- The fixed pivot on the undriven side of a drone's tilting camera ball.
- Datum: the inner floor of the housing it stands on, with the tilt axis through it.
- An M2.5 screw comes through that floor on the axis and reaches 3 mm past it. It has a nylon locking patch, and goes in when the ball is in place and the pivot is out of reach. Two pins already keep the housing from turning.
- A shielded 684 bearing (4 mm bore, 9 mm outside, 4 mm wide; inner ring 5.6 mm across) sits in the ball from 7 to 11 mm above the datum.
- The motor on the far side fixes the ball's position along the axis. This pivot must not force it sideways.
- The ball's cheek turns in the plane 7 mm above the datum.
- Load: half of a 78 g ball at 10 g, about 4 N across the axis.
- Splashes reach it. 300 a year.

Four newtons at 2.3 mm from the journal's root stress it by under 2 MPa, so fit and corrosion decide this part. Stainless 303 turns cleanly and needs no coating that would alter the journal.

The journal is 3.98 mm, which leaves 0.02 mm in the bearing for retaining compound. It starts 6.7 mm above the seat, 0.3 mm short of the bearing. The bearing can therefore settle where the motor puts the ball before the compound cures, and nothing is preloaded.

Below the journal a short 5.4 mm step stays inside the inner ring's 5.6 mm. The 9 mm body ends at 6.2 mm, 0.8 mm clear of the turning cheek, and gives a broad foot that stands square on the housing. A 4 mm deep M2.5 thread in the back takes the screw's 3 mm. Journal and shoulder are turned in one chucking, so they run true to each other.

A plain round pivot would spin in its bearing with the screw as soon as the locking patch drags, and the screw couldn't be tightened. So the foot has a 1 mm hole, 3.2 mm deep and 3 mm off the axis, with a stainless 1 x 4 mm pin pressed in. The pin's last 0.8 mm enters the housing's 1 mm floor, and the foot still stands flat. Until the screw draws it down, the pivot can rise only 0.3 mm before it meets the bearing, so at least 0.5 mm of the pin stays engaged. That holds only while the bearing can't slide into the ball, so the compound round its outer ring must cure before the screw goes in. The housing's designer is asked for the hole that takes it: 1.2 mm, right through the floor, 3 mm off the axis.

CAD program (build123d, mm):

```python
"""Trunnion."""

import math
from build123d import *

LEAD_IN = 0.3
BALL_X = -2.5
BALL_FLAT = 25.5
YOKE_X = 43.5
YOKE = 7.5
SIDE_FLOOR = 1
TILT_SEAT_X = YOKE_X - YOKE - SIDE_FLOOR
BEARING_BORE = 4
BEARING = 4
BOND = 0.02
TRUNNION_LENGTH = TILT_SEAT_X + BALL_X - BALL_FLAT
TRUNNION_TAP = 4
TRUNNION_PIN_D = 1
TRUNNION_PIN_R = 3
TRUNNION_PIN_DEPTH = 3.2


def outline(corners, plane=Plane.XY):
    """A sketch through corners (u, v) or (u, v, radius)."""
    points, turns = [Vector(c[:2]) for c in corners], []
    for before, point, after, corner in zip(points[-1:] + points, points, points[1:] + points[:1], corners):
        back, on = (before - point).normalized(), (after - point).normalized()
        half, radius = math.radians(back.get_angle(on)) / 2, corner[2] if len(corner) == 3 else 0
        reach, rise = radius / math.tan(half), radius / math.sin(half) - radius
        turns.append([point + back * reach, point + (back + on).normalized() * rise, point + on * reach] if radius else [point])
    with BuildSketch(plane) as sketch:
        with BuildLine():
            for turn, following in zip(turns, turns[1:] + turns[:1]):
                if len(turn) == 3:
                    ThreePointArc(*turn)
                Line(turn[-1], following[0])
        make_face()
    return sketch.sketch


def turned(profile, mode=Mode.ADD):
    """Revolves (radius, z) corners about z."""
    revolve(outline(profile, Plane.XZ), Axis.Z, mode=mode)


def posts(d, places, z0, z1, mode=Mode.ADD):
    with Locations(*[(x, y, (z0 + z1) / 2) for x, y in places]):
        Cylinder(d / 2, abs(z1 - z0), mode=mode)


def holes(d, places, z0, z1):
    posts(d, places, z0, z1, Mode.SUBTRACT)


AXIS = [(0, 0)]

r, shoulder, end = (BEARING_BORE - BOND) / 2, TRUNNION_LENGTH - 0.3, TRUNNION_LENGTH + BEARING  # the bearing finds its own place along the journal
with BuildPart() as trunnion:
    turned([(0, 0), (4.5, 0), (4.5, shoulder - 0.5), (2.7, shoulder - 0.5), (2.7, shoulder), (r, shoulder), (r, end - LEAD_IN), (r - LEAD_IN, end), (0, end)])
    holes(2.5, AXIS, 0, TRUNNION_TAP)
    holes(TRUNNION_PIN_D, [(TRUNNION_PIN_R, 0)], 0, TRUNNION_PIN_DEPTH)  # a pin into the housing's floor keeps the screw from spinning the pivot

result = trunnion.part
```
